Where a robot's cable conduit leaves the cast turret, its end fitting has to be held over part of a large window. Take the conduit's axis as origin, x to the right, y up.

Needs:
- The window runs from x = -103 to 35 and y = -61 to 31, with 24 mm corners. Flat casting continues for at least 25 mm beyond the right and upper edges, and can be drilled and tapped there.
- The fitting has a 52 mm square flange with M4 holes at x, y = ±20, and a 30 mm nose that passes 6 mm back to line the opening.
- The conduit pulls and twists on the fitting each time the arm moves.
- The rest of the window stays open for hands during wiring.
- Make 300 a year, for use in damp air.

The fitting lies near one corner of the window, with solid metal only to the right and above. So the plate bridges that corner and is held along two sides: three M5 screws at (48, -24), (48, 42) and (-24, 42), each 11 mm or more outside the window's edge. The fourth corner hangs over the opening and needs no screw.

It is a 92 × 86 mm rectangle, laser cut from S235 and painted. Steel 5 mm thick gives the fitting's four M4 screws about seven turns of thread, so no nuts have to be held behind the plate. It also keeps the free corner stiff while the conduit tugs at it.

The hole is 32 mm for the 30 mm nose. The nose reaches 1 mm past the back of the plate, so the cables rub on plastic and never on a cut steel edge. Left of the plate, 69 mm of the window's width stays open.

The model, in CadQuery:

```python
"""Conduit plate."""

import cadquery as cq

CLEAR = {3: 3.4, 4: 4.5, 5: 5.5, 6: 6.6, 8: 9, 10: 11, 16: 18}
CONDUIT_PLATE = 5
CONDUIT_PLATE_EDGE = (-34, 58, -34, 52, 8)  # x0, x1, y0, y1, corner radius
CONDUIT_PLATE_BOLTS = ((48, -24), (48, 42), (-24, 42))  # M5
CONDUIT_HOLE = 32
CONDUIT_BOLTS = ((-20, -20), (20, -20), (20, 20), (-20, 20))  # M4

x0, x1, y0, y1, r = CONDUIT_PLATE_EDGE

plate = (
    cq.Workplane("XY")
    .box(x1 - x0, y1 - y0, CONDUIT_PLATE, centered=False)
    .translate((x0, y0, 0))
    .edges("|Z")
    .fillet(r)
    .faces(">Z")
    .workplane(origin=(0, 0, CONDUIT_PLATE))
    .pushPoints([(0, 0)])
    .hole(CONDUIT_HOLE)
    .pushPoints(CONDUIT_PLATE_BOLTS)
    .hole(CLEAR[5])
    .pushPoints(CONDUIT_BOLTS)
    .hole(4)
)

result = plate
```
